- Supports the end of a thin carbon arm tube from inside, where a clamp squeezes it and a bolt crosses it.
- Datum: the tube's end face, measuring inward.
- Tube: 50 mm outside, 46 mm bore.
- Clamps: one end of the tube is gripped over 73 mm; at the other, the clamp's screwed lugs reach 75 mm in.
- Cross bolt: M5, through the axis, 36 mm in.
- Lamp: at one end a 42.8 mm plug, 12 mm long, is glued inside the liner.
- Power leads run through the middle, with lugs 10 mm wide.
- Load: 363 N of rotor thrust gives 190 N m at the 73 mm clamp's mouth. The clamp answers with about 4 kN on the tube wall near each end of its grip.
- Outdoors, damp. Quantity: 960 a year, all alike.

A 2 mm carbon wall would be crushed by the bolt and by 4 kN at the clamp's edge, so it needs a stiff ring behind it. Turned 6061 is light, and at 960 a year one short lathe program serves both ends of every arm.

The outside is 45.8 mm, which leaves 0.1 mm all round for glue. The glue film also keeps aluminium and carbon apart in the damp. The bore is 43 mm, for the lamp's plug with 0.1 mm of glue, and passes the leads easily. That leaves a 1.4 mm wall.

At 75 mm long, the liner reaches 2 mm past the mouth of the 73 mm clamp, where the tube is pressed hardest, and just covers the other clamp's lugs. The inner end is chamfered so that it enters without scraping off the glue. A 5.5 mm cross hole at 36 mm clears the bolt.

CAD program (build123d, mm):

```python
"""Tube liner."""

from build123d import *

CLEAR = {3: 3.4, 4: 4.5, 5: 5.5, 6: 6.6, 8: 9.0}
TUBE_D = 50
TUBE_BORE = 46
TUBE_BOLT = 36
LINER = (TUBE_BORE - 0.2, 43, 75)  # outside, bore and length; turned for 0.1 mm of glue all round
CUT = Mode.SUBTRACT


def facing(point, normal):
    """A place at point whose z points along normal."""
    return Location(Plane(point, z_dir=normal))


def outline(points, plane=Plane.XY):
    """A polygon; a third number rounds that corner."""
    with BuildSketch() as sketch:
        Polygon(*[p[:2] for p in points], align=None)
        for p in points:
            if len(p) > 2:
                fillet(sketch.vertices().sort_by_distance((p[0], p[1], 0))[0], p[2])
    return plane * sketch.sketch


def turned(profile):
    revolve(outline([(d / 2, z) for d, z in profile], Plane.XZ), Axis.Z)


LINER_PROFILE = [(LINER[1], LINER[2]), (LINER[0] - 1, LINER[2]), (LINER[0], LINER[2] - 1), (LINER[0], 0), (LINER[1], 0)]

with BuildPart() as part:
    turned(LINER_PROFILE)
    with Locations(facing((0, 0, TUBE_BOLT), (0, 1, 0))):
        Cylinder(CLEAR[5] / 2, TUBE_D, mode=CUT)

result = part.part
```
